An adjustable M6 screw limits how far a powered hip can swing, and this post holds that screw. The post stands on a 6 mm aluminium plate with a reamed 10 mm hole. The screw runs parallel to the plate, 55 mm from the hip axis, and must meet a block that reaches from 1 to 19 mm above the plate. A lock nut, 10 mm across flats, secures it. The drive can push with 68 N m. No more than 15 mm of height is free above the plate. Eight are needed a year.

The screw pushes with 68 / 0.055 = 1.24 kN. Its axis lies 8 mm above the plate, where it meets the block well inside its height and the nut's corners, 5.8 mm from the axis, still clear the plate.

The post is turned from stainless 304: a body 14 mm across and 14 mm high, on a 10.04 mm shank that is pressed through the full 6 mm of plate. At the plate's face the shank bends with 1,240 × 8 / 98 = 101 MPa, about half the yield. The body's shoulder sits on the plate and sets the height.

The M6 thread crosses the whole body. It is drilled and tapped in a jig after turning. On a round body the lock nut would touch only along a line, stand 2.1 mm clear at 5 mm to either side, and could work loose. So a flat 2 mm deep is milled on the nut's side in the same jig, from 1.5 mm above the plate to the body's top. It gives a seat 9.8 mm wide, lets the nut's corners turn 0.7 mm clear of the ledge below, and leaves 12 mm of engagement. Before pressing, the post is turned to aim its screw.

The model, in build123d:

```python
"""Stop post."""

from collections import namedtuple
from math import cos, radians, sin
from build123d import *

Hole = namedtuple("Hole", "at along d depth kind sink turn", defaults=("drill", 0, 0))  # kind: drill, flat, seat, slot, ream, blind ream, tap or blind tap
BACK_X = (-1, 0, 0)
PITCH = {2.5: 0.45, 3: 0.5, 4: 0.7, 5: 0.8, 6: 1, 20: 1}
LEAD_IN = 0.4
SLOT_ROOM = 0.6  # a dowel's slot is so much longer than wide


def polar(r, angle, about=(0, 0)):
    return about[0] + r * cos(radians(angle)), about[1] + r * sin(radians(angle))


def mouth(hole):
    """The diameter of a hole's countersink or lead-in, if it has one."""
    return hole.sink or (hole.d + 2 * LEAD_IN if hole.kind in ("ream", "blind ream", "seat") and hole.d >= 6 else 0)


STOP_POST = ([(10.04, -6, 0), (14, 0, 14)], [])
STOP_POST_HOLES = [Hole((7, 0, 8), BACK_X, 6, 14, "tap")]
NUT_FLAT, NUT_LEDGE = 2, 1.5  # the lock nut's seat, away from the screw's tip: its depth, and where it starts above the plate
STANDING = (Align.CENTER, Align.CENTER, Align.MIN)


def drill(holes):
    for h in holes:
        if h.kind == "slot":
            with BuildSketch(Plane(h.at, x_dir=(*polar(1, h.turn), 0), z_dir=h.along)) as oblong:
                SlotCenterToCenter(SLOT_ROOM, h.d)
            extrude(oblong.sketch, h.depth, dir=h.along, mode=Mode.SUBTRACT)
            continue
        with Locations(Plane(h.at, z_dir=h.along).location):
            Cylinder(h.d / 2, h.depth, align=STANDING, mode=Mode.SUBTRACT)
            if h.kind == "blind tap":
                Cylinder((h.d - PITCH[h.d]) / 2, h.depth + 3 * PITCH[h.d], align=STANDING, mode=Mode.SUBTRACT)
            if h.kind == "blind ream":
                Cylinder(h.d / 2 - 0.1, h.depth + 1, align=STANDING, mode=Mode.SUBTRACT)
            if mouth(h):
                Cone(mouth(h) / 2, h.d / 2, (mouth(h) - h.d) / 2, align=STANDING, mode=Mode.SUBTRACT)


def outline(points, mode=Mode.ADD):
    area = sum(a[0] * b[1] - b[0] * a[1] for a, b in zip(points, [*points[1:], points[0]]))
    Polygon(*(points if area > 0 else points[::-1]), align=None, mode=mode)


def contour(steps, way=1):
    """The (r, z) line of an outside (way 1) or a bore (way -1), with a lead-in on every edge that stands out."""
    points = []
    for k, (d, z0, z1, *bevel) in enumerate(steps):
        drops = [way * (d - steps[j][0]) / 2 if 0 <= j < len(steps) else 1 for j in (k - 1, k + 1)]
        groove = [0 <= j < len(steps) and steps[j][2] - steps[j][1] < 0.9 for j in (k - 1, k + 1)]
        c = bevel[0] if bevel else min(LEAD_IN, (z1 - z0) / 4)
        points += [(d / 2 - way * c, z0), (d / 2, z0 + c)] if drops[0] > 0.6 and not groove[0] else [(d / 2, z0)]
        points += [(d / 2, z1 - c), (d / 2 - way * c, z1)] if drops[1] > 0.6 and not groove[1] else [(d / 2, z1)]
    return list(dict.fromkeys(points))


def bore_contour(outside, inside):
    """The same for the bore of a turned piece: a blind end keeps its corner."""
    points = contour(inside, -1)
    if inside[0][1] > outside[0][1]:
        points[:2] = [(inside[0][0] / 2, inside[0][1])]
    if inside[-1][2] < outside[-1][2]:
        points[-2:] = [(inside[-1][0] / 2, inside[-1][2])]
    return points


def half_section(outside, inside):
    with BuildSketch(Plane.XZ) as section:
        outline([(0, outside[0][1]), *contour(outside), (0, outside[-1][2])])
        if inside:
            outline([(0, inside[0][1]), *bore_contour(outside, inside), (0, inside[-1][2])], Mode.SUBTRACT)
    return section.sketch


steps = STOP_POST
holes = STOP_POST_HOLES

with BuildPart() as piece:
    revolve(half_section(*steps), Axis.Z)
    with Locations((-7, 0, NUT_LEDGE)):  # the flat runs out through the top
        Box(2 * NUT_FLAT, 14, 14, align=STANDING, mode=Mode.SUBTRACT)
    drill(holes)

result = piece.part
```
